Pressure vessel for a reverse osmosis element, at 8 bar and 5 to 45 °C. Datum: the barrel's top face, heights measured down.

- Element: 75 mm body. Its lip seal, 73 mm down, wipes a 78 mm bore, and feed must enter above it. The element's tube ends 38 mm down and is loaded from above.
- Base below: a 77.8 mm spigot and a weldable ring, 100 mm outside, 360 mm down.
- Screw cap: thread 98 x 3 mm, engaging between 17 and 32 mm down; its skirt ends at 34 mm. Above the thread, from 9 mm up to the top, it has a plain 92.2 mm bore, which must be sealed with an 87 x 3 mm O-ring.
- Feed elbow: G1/4 stem, 9 mm long, with an O-ring under its 17 mm hexagon.
- Two 100 mm pipe clamps hold the vessel.

No metal or glue in the water. We need 400 a year.

The base is welded on, so this is PP too, turned from thick stock. The clamps and the lip seal fix 100 mm outside and 78 mm inside. That 11 mm wall leaves 9.8 mm at the feed port, enough for the 9 mm stem.

The port lies 51 mm down: 22 mm above the lip seal and clear of the cap's skirt. A 20 mm flat, 1.2 mm deep, gives its O-ring a seat on the round wall.

The cap's O-ring lies in an 87.1 mm groove. Against the 92.2 mm bore it has 2.55 mm of room, a squeeze of 15%. The wall there is 4.55 mm and sees a mean stress of 0.8 x 78 / 9.1 = 6.9 MPa. The cap's thrust, 5,340 N, enters at the thread below, so the groove is spared it. The 93 mm thread relief sees at most 5,340 / 2,014 = 2.7 MPa. Creep at 45 °C has to be tested.

The part in build123d (millimetres):

```python
"""RO barrel."""

from build123d import *

G14 = 13.16
SPOT_D = 20
RO_SPOT = 1.2
RO_D = 100
RO_BORE = 78
RO_L = 360
RO_FEED = 309
RO_THREAD = 98
RO_GROOVE = (87.1, -7.5, -3.5)
RO_SCREWED = (-32, -12)
RO_BARREL = [(RO_D, -RO_L), (RO_D, -38), (93, -38), (93, RO_SCREWED[0]), (RO_THREAD, RO_SCREWED[0]), (RO_THREAD, -15), (92, RO_SCREWED[1]), (92, -1), (90, 0)]
X = Vector(1, 0, 0)
Z = Vector(0, 0, 1)


def at(point, z_dir=Z, x_dir=None):
    return Plane(origin=point, x_dir=x_dir, z_dir=z_dir).location


def turned(*outline):
    """A round body about z, from its (diameter, z) outline."""
    with BuildPart() as part:
        with BuildSketch(Plane.XZ):
            Polygon((0, outline[0][1]), *[(d / 2, z) for d, z in outline], (0, outline[-1][1]), align=None)
        revolve(axis=Axis.Z)
    return part.part


def cut(*solids):
    add(list(solids), mode=Mode.SUBTRACT)


def make_pipe(d, wall, length):
    with BuildPart() as part:
        with BuildSketch():
            Circle(d / 2)
            Circle(d / 2 - wall, mode=Mode.SUBTRACT)
        extrude(amount=length)
    return part.part


def side_port(d, spot):
    """G1/4 in the wall of a vessel, with its spot face."""
    return at((0, 0, 0), -X) * turned((G14, 0), (G14, d / 2 - spot), (SPOT_D, d / 2 - spot), (SPOT_D, d))


d, low, high = RO_GROOVE
with BuildPart() as part:
    add(turned(*RO_BARREL))
    cut(turned((RO_BORE, -RO_L), (RO_BORE, -3), (RO_BORE + 3, 0)), Pos(0, 0, low) * make_pipe(RO_D, (RO_D - d) / 2, high - low),
        Pos(0, 0, RO_FEED - RO_L) * side_port(RO_D, RO_SPOT))

result = part.part
```
